- Carries one rotor of a racing quadcopter and cools its motor controller. 8,000 a year; the four corners are mirror images in pairs.
- Datum: motor axis, y outward; aircraft's centre at y = -163.
- Motor: M3 threads on a cross, one pair on a 16 mm circle, the other on 19; its shaft end needs a 7 mm hole.
- Clamped between two plates up to about y = -121. M3 screws at (0, -127) and (4.3, -149.2). A 4.2 mm pillar at (-2.1, -141.5) stands 4 mm down from the upper plate; the arm must slide off it outward.
- Neighbouring arms: stay between planes through the centre, 39.4° to the +x side and 50.6° to the other.
- Screws on the centre line: 2.2 mm thread-forming at y = 20.3 and -111.3, passing through; M2.5 at -78, passing through, and at -16.5, ending in the arm.
- Chips and a connector of a board below rise into the arm, within 11 x 19 mm at y = -97, 15 x 10 at -66 and 15 x 12 at -28 (across x along).
- The motor's three plugs and sockets, live at up to 21 V, hang from a board above to 0.25 mm over the arm's top face, within 16.3 x 14.5 mm at y = -34.5: no metal under them.
- Heat: 7 W over 17 x 14 mm at y = -53.7, in propeller wash.
- Thrust 18.1 N. No carbon laminate.

The arm has to be stiff, lead heat and fit both hands of corner. A flat plate does the last: turned over, it is its own mirror image. The motor's 16 and 19 mm pairs then change places, so the four holes are slots that take either.

I cut it from 5 mm 7075-T6, 27 mm wide, then drill the screw holes and tap the one at y = -16.5. Three windows take out mass and make room for the chips. They widen outward as the bending moment falls: 14 mm of metal is left at y = -108 and 10 mm at -75, both near 33 MPa under 18.1 N. Between the second and third windows a solid bridge, 14.7 mm long, takes the heat.

The root is a fork with a 4.5 mm slot, open inward and rounded at its mouth, so the arm finds the pillar as it slides in. At 5 mm the arm is thicker than the pillar's 4 mm, so the plates close on it. Beyond the motor it narrows to a tongue for the screw at y = 20.3.

CAD program (FreeCAD, mm):

```python
"""Arm. One arm serves all four corners: two of them lie upside down.

Its forked root runs onto a pillar of the clamp plate. With its own two screws out and that pillar's eased, it slides out with board, motor and cover.
It is also the heat sink of its motor controller: its flanks and head lie in the propeller's wash."""

import math
import FreeCAD as App
import Part
from FreeCAD import Vector

MOTOR_R, ARM_ANGLE = 163, 39.4  # motor axes from the middle; arms from the cross axis
HEADINGS = (360 - ARM_ANGLE, 180 + ARM_ANGLE, 180 - ARM_ANGLE, ARM_ANGLE)
M2_FREE, M25_FREE, M3_FREE = 2.4, 2.9, 3.2
ARM_T = 5
STACK = 30.5  # the standard M3 square of flight controllers
ARM_SCREW_R, ROOT_SCREW = 36, (13.4, 5.5)  # an arm's outer and inner screw
PLATE_FILLET = 2.5
NUT_HOLE = 4.2
ARM_W = 27
ARM_ROOT_GAP = 0.15
ARM_ROOT_R = 8
FORK_W, FORK_LEAD_IN = NUT_HOLE + 0.3, 1
ARM_HEAD = ((ARM_W / 2, 6), (4.5, 15), (4, 24))
MOTOR_HOLES, MOTOR_SLOT_W, MOTOR_RELIEF_D = (16, 19), 3.5, 7  # the standard M3 cross of this motor size
ARM_WINDOWS = ((-108, -81, 13, 16), (-75, -60.7, 17, 18), (-46, -20, 19.5, 19.5))  # from y, to y, and the width at each
TOE_SCREW_Y, STRIP_END_SCREW_Y, BOARD_SCREW_Y, COVER_SCREW_Y = 20.3, -16.5, -78, -111.3
Z = Vector(0, 0, 1)
ARMS = [App.Placement(Vector(), App.Rotation(Z, heading - 90)) * App.Placement(Vector(0, MOTOR_R, 0), App.Rotation()) for heading in HEADINGS]
QUARTERS = ((1, -1), (-1, -1), (-1, 1), (1, 1))
STACK_SCREWS = [(STACK / 2 * x, STACK / 2 * y) for x, y in QUARTERS]
ROOT_SCREWS = [(ROOT_SCREW[0] * x, ROOT_SCREW[1] * y) for x, y in QUARTERS]
ARM_SCREWS = [(ARM_SCREW_R * math.cos(math.radians(heading)), ARM_SCREW_R * math.sin(math.radians(heading))) for heading in HEADINGS]


def both_sides(half):
    """The closed outline whose one half is given."""
    return [*half, *[(-x, y) for x, y in reversed(half) if x]]


def outline(points):
    """A plate of the arm's thickness with the given corners."""
    wire = Part.makePolygon([Vector(x, y, 0) for x, y in [*points, points[0]]])
    return Part.Face(wire).extrude(Z * ARM_T)


def slot(length, width):
    """A slot through the arm's thickness, along x, with its end centres the given length apart."""
    x, r = length / 2, width / 2
    wire = Part.Wire([
        Part.LineSegment(Vector(-x, -r, 0), Vector(x, -r, 0)).toShape(),
        Part.Arc(Vector(x, -r, 0), Vector(x + r, 0, 0), Vector(x, r, 0)).toShape(),
        Part.LineSegment(Vector(x, r, 0), Vector(-x, r, 0)).toShape(),
        Part.Arc(Vector(-x, r, 0), Vector(-x - r, 0, 0), Vector(-x, -r, 0)).toShape(),
    ])
    return Part.Face(wire).extrude(Z * ARM_T)


def upright_edges(shape):
    """The edges that run through the arm's thickness."""
    return [e for e in shape.Edges if e.BoundBox.ZLength > ARM_T / 2]


def on_arm(x, y):
    """A point of the aircraft's plan as the rear left arm sees it."""
    at = ARMS[3].inverse().multVec(Vector(x, y, 0))
    return at.x, at.y


FORK_X, FORK_Y = on_arm(*STACK_SCREWS[3])
ARM_HOLES = [(on_arm(*ARM_SCREWS[3]), M3_FREE), (on_arm(*ROOT_SCREWS[3]), M3_FREE), ((0, COVER_SCREW_Y), M2_FREE), ((0, BOARD_SCREW_Y), M25_FREE), ((0, TOE_SCREW_Y), M2_FREE)]
ARM_THREAD = ((0, STRIP_END_SCREW_Y), 2.5)

arm = outline(both_sides(((ARM_W / 2, ARM_ROOT_R - MOTOR_R), *ARM_HEAD)))
quarter = Part.makeBox(2 * MOTOR_R, 2 * MOTOR_R, ARM_T, Vector(ARM_ROOT_GAP, ARM_ROOT_GAP, 0))
arm = arm.common(quarter.transformed(ARMS[3].inverse().toMatrix()))
arm = arm.makeFillet(PLATE_FILLET, upright_edges(arm))

fork = slot(FORK_Y + MOTOR_R, FORK_W).rotated(Vector(), Z, 90)
arm = arm.cut(fork.translated(Vector(FORK_X, (FORK_Y - MOTOR_R) / 2, 0)))
fork_root = Vector(FORK_X, -MOTOR_R, ARM_T / 2)
mouth = sorted(upright_edges(arm), key=lambda e: e.CenterOfMass.distanceToPoint(fork_root))[:2]
arm = arm.makeFillet(FORK_LEAD_IN, mouth)

cuts = [Part.makeCylinder(MOTOR_RELIEF_D / 2, ARM_T)]
motor_slot = slot((MOTOR_HOLES[1] - MOTOR_HOLES[0]) / 2, MOTOR_SLOT_W).translated(Vector(sum(MOTOR_HOLES) / 4, 0, 0))
for angle in (45, 135, 225, 315):
    cuts.append(motor_slot.rotated(Vector(), Z, angle))
for (x, y), d in (*ARM_HOLES, ARM_THREAD):
    cuts.append(Part.makeCylinder(d / 2, ARM_T, Vector(x, y, 0)))
for start, end, inner_w, outer_w in ARM_WINDOWS:  # the connector and chips of the board below stand in them, and the motor's plugs hang over the last
    window = outline(both_sides(((inner_w / 2, start), (outer_w / 2, end))))
    cuts.append(window.makeFillet(PLATE_FILLET, upright_edges(window)))

result = arm.cut(cuts)
Part.show(result)
```
